Inside a fibre splice box, strength rods 2 mm thick are gripped in pairs on two flat-topped posts, 54 mm apart and 7.1 mm across, with M4 threads. Each rod runs at right angles to the line of the posts, 3 mm outside its screw's axis, and is squeezed under a 9 mm washer. The part wanted lies on both posts beneath the washers. It must keep each rod from slipping out sideways while the screw is tightened, and must not turn with the screw. Each rod may be pulled along its length with 50 N. The box is used indoors and needs 20,000 of these a year; metal parts should bond electrically to the posts.

Lying across both posts, a single strip can't turn, so it needs no locating features. I turn its two ends up as lips, and each lip closes the outer side of its own washer. The strip is 1.2 mm DC01, 12 mm wide and 66.4 mm over the lips.

The inner face of a lip stands 5.0 mm from the screw's axis and the washer reaches 4.5 mm. That leaves 0.5 mm, and a 2 mm rod can't get through. The lips rise 4.8 mm above the strip, well past rod and washer.

To bring the lips that close and still let the washers lie flat, the bends have an inside radius of only 0.6 mm. The holes are 4.2 mm, close on the M4 screws, so the lips keep their distance.

Holding 50 N at a friction of 0.2 on two faces takes 125 N of squeeze, which an M4 screw gives easily. A small progressive die makes the piece, and black zinc plating keeps it conductive.

The part in FreeCAD (millimetres):

```python
"""Anchor clamp. Lies on two posts, so that it can't turn; each lip keeps a cable's strength member under its own washer."""

import FreeCAD as App
import Part
from FreeCAD import Vector

T = 1.2
CORNER_R = 2
GLAND_PITCH = 60
ANCHOR_X = GLAND_PITCH / 2 - 3
CLAMP_W, CLAMP_L, CLAMP_H = 66.4, 12, 6  # each lip stands 0.5 from its washer, a quarter of the rod
CLAMP_R, CLAMP_HOLE = T / 2, 4.2  # tight bends let the washers lie flat, close holes keep the lips in place
EPS = 1e-6


def block(width, z, radius):
    """Box standing on z, with its two bottom edges along Y rounded."""
    box = Part.makeBox(width, CLAMP_L, CLAMP_H, Vector(-width / 2, -CLAMP_L / 2, z))
    bends = [e for e in box.Edges if abs(e.CenterOfMass.z - z) < EPS and abs(e.CenterOfMass.y) < EPS]
    return box.makeFillet(radius, bends)


inside = block(CLAMP_W - 2 * T, T, CLAMP_R)
clamp = block(CLAMP_W, 0, CLAMP_R + T).cut(inside)

# top corners of both lips
corners = [
    e for e in clamp.Edges
    if abs(e.CenterOfMass.z - CLAMP_H) < EPS and abs(abs(e.CenterOfMass.y) - CLAMP_L / 2) < EPS
]
clamp = clamp.makeFillet(CORNER_R, corners)

for x in (-ANCHOR_X, ANCHOR_X):
    clamp = clamp.cut(Part.makeCylinder(CLAMP_HOLE / 2, CLAMP_H, Vector(x, 0, 0)))

result = clamp
Part.show(result)
```
